Trim ballast for the dry front end of an underwater glider: two equal plates, stacked on the front face of a frame plate. Positions are (x, z) from the hull's axis, z up.

- Each weighs 110 g, within 5 g, with its weight as low as the room allows.
- Two M5 threads in the frame plate, at (±40, −42), hold the stack.
- The surrounding cap has a bore of 83 mm radius and slides over the plates when the hull is closed.
- A sensor's nut reaches down to z = −25. A cable passes through a notch, 12 mm wide at x = 0, whose top is at z = −66. Keep clear of both.
- A compass sits about 140 mm ahead and 100 mm higher, so the ballast must not disturb it.
- 40 plates a year.

The compass rules out plain steel. Stainless 316 is dense and practically non-magnetic, and a flat plate can be laser-cut with its holes in one go.

The shape is the part of a disc of 80 mm radius that lies below z = −36, with a slot 24 mm wide for the cable, open below and ending at z = −62. It passes inside the cap with 3 mm to spare, stays 11 mm below the sensor's nut, and clears the cable notch by 6 mm on each side and 4 mm above. A plain band between z = −30 and z = −62 would weigh about the same, but it would leave the room beside the notch empty down to z = −80, and its centre would lie at z = −45. This plate's centre lies at z = −52, about 7 mm lower.

The plate has about 4,010 mm² after its holes. In 3.42 mm sheet that is 13.7 cm³, or 110 g. Two 5.5 mm holes clear the M5 screws. The corners are rounded 3 mm and the plates tumbled, so no burr can cut the cable beside them.

CAD program (CadQuery, mm):

```python
"""Ballast plate, drawn lying flat: y here is the brief's z, and z here runs forward from the frame plate."""

import cadquery as cq


def both_sides(*spots):
    return [(side * x, z) for x, z in spots for side in (1, -1)]


CLEAR = {2: 2.2, 3: 3.4, 4: 4.5, 5: 5.5, 6: 6.6}
CAP_BORE_R = 83
BALLAST_BOLTS = both_sides((40, -42))
BALLAST_PLATE = 3.42
BALLAST_TOP = -36
CABLE_SLOT, CABLE_SLOT_TOP = 24, -62  # wider and higher than the frame plate's notch


def ballast_outline(thick):
    below_top = (
        cq.Workplane("XY")
        .center(0, BALLAST_TOP - CAP_BORE_R / 2)
        .rect(2 * CAP_BORE_R, CAP_BORE_R)
        .extrude(thick)
    )
    cable_slot = (  # open below, so that the plate passes over the cable
        cq.Workplane("XY")
        .center(0, CABLE_SLOT_TOP - CAP_BORE_R / 2)
        .rect(CABLE_SLOT, CAP_BORE_R)
        .extrude(thick)
    )
    return (
        cq.Workplane("XY")
        .circle(CAP_BORE_R - 3)
        .extrude(thick)
        .intersect(below_top)
        .cut(cable_slot)
        .edges("|Z")
        .fillet(3)
    )


plate = (
    ballast_outline(BALLAST_PLATE)
    .faces(">Z")
    .workplane(origin=(0, 0, 0))
    .pushPoints(BALLAST_BOLTS)
    .hole(CLEAR[5])
)

result = plate
```
